- 2,000 a year, for the top of a drone's frame.
- Each one carries a corner of a 110 g plastic cover above a 1.5 mm aluminium plate.
- Plate's top face to the cover's seat: 22.5 mm.
- An M3 x 8 screw comes up through a 3.4 mm hole in the plate.
- Another M3 x 8 comes down through 2 mm of the cover. It is undone often, for access to the electronics.
- The cover's boss is 8.4 mm across where it rests.
- Load in a 7 g landing: about 2 N each.
- Dry, -10 to +40 °C.

With 2 N to carry, the threads set the size and not the load. A 6 mm round bar leaves 1.5 mm of wall round an M3 thread, and its end lies wholly within the 8.4 mm boss.

The upper screw is undone often, so I want a metal thread, and 6061 bar is light enough. The bar is sawn, faced to 22.5 mm and tapped from both ends.

Each thread is 8 mm deep, for screws that enter 6 and 6.5 mm. With the drill's run-out each hole is about 10.3 mm deep, so roughly 2 mm of solid metal remains between them. A 0.3 mm chamfer breaks both rims.

CAD program (build123d, mm):

```python
"""Canopy post."""

from build123d import *

LEAD_IN = 0.3
PLATE_T, THIN_T, BOTTOM_Z, FRAME_GAP = 2, 1.5, 301, 28
DECK_Z = BOTTOM_Z + PLATE_T
TOP_Z = DECK_Z + FRAME_GAP
SHELF_Z = TOP_Z + THIN_T
POST_D, POST_THREAD = 6, 8
CANOPY_SEAT_Z = 355
UP = (Align.CENTER, Align.CENTER, Align.MIN)


def spun(profile):
    """A body of revolution about z, from its (radius, z) outline."""
    with BuildPart() as body:
        with BuildSketch(Plane.XZ):
            Polygon(*profile, align=None)
        revolve(axis=Axis.Z)
    return body.part


def tapped(d, pitch, depth):
    """A blind thread from z = 0 downward, and the core hole that runs on under it."""
    core, floor = (d - pitch) / 2, -depth - 3 * pitch
    return spun([(0, 0), (d / 2, 0), (d / 2, -depth), (core, -depth), (core, floor), (0, floor - 0.6 * core)])


length = CANOPY_SEAT_Z - SHELF_Z

with BuildPart() as body:
    Cylinder(POST_D / 2, length, align=UP)
    chamfer(body.edges().filter_by(GeomType.CIRCLE), LEAD_IN)
    with Locations(Pos(0, 0, length), Rot(180, 0, 0)):
        add(tapped(3, 0.5, POST_THREAD), mode=Mode.SUBTRACT)

result = body.part
```
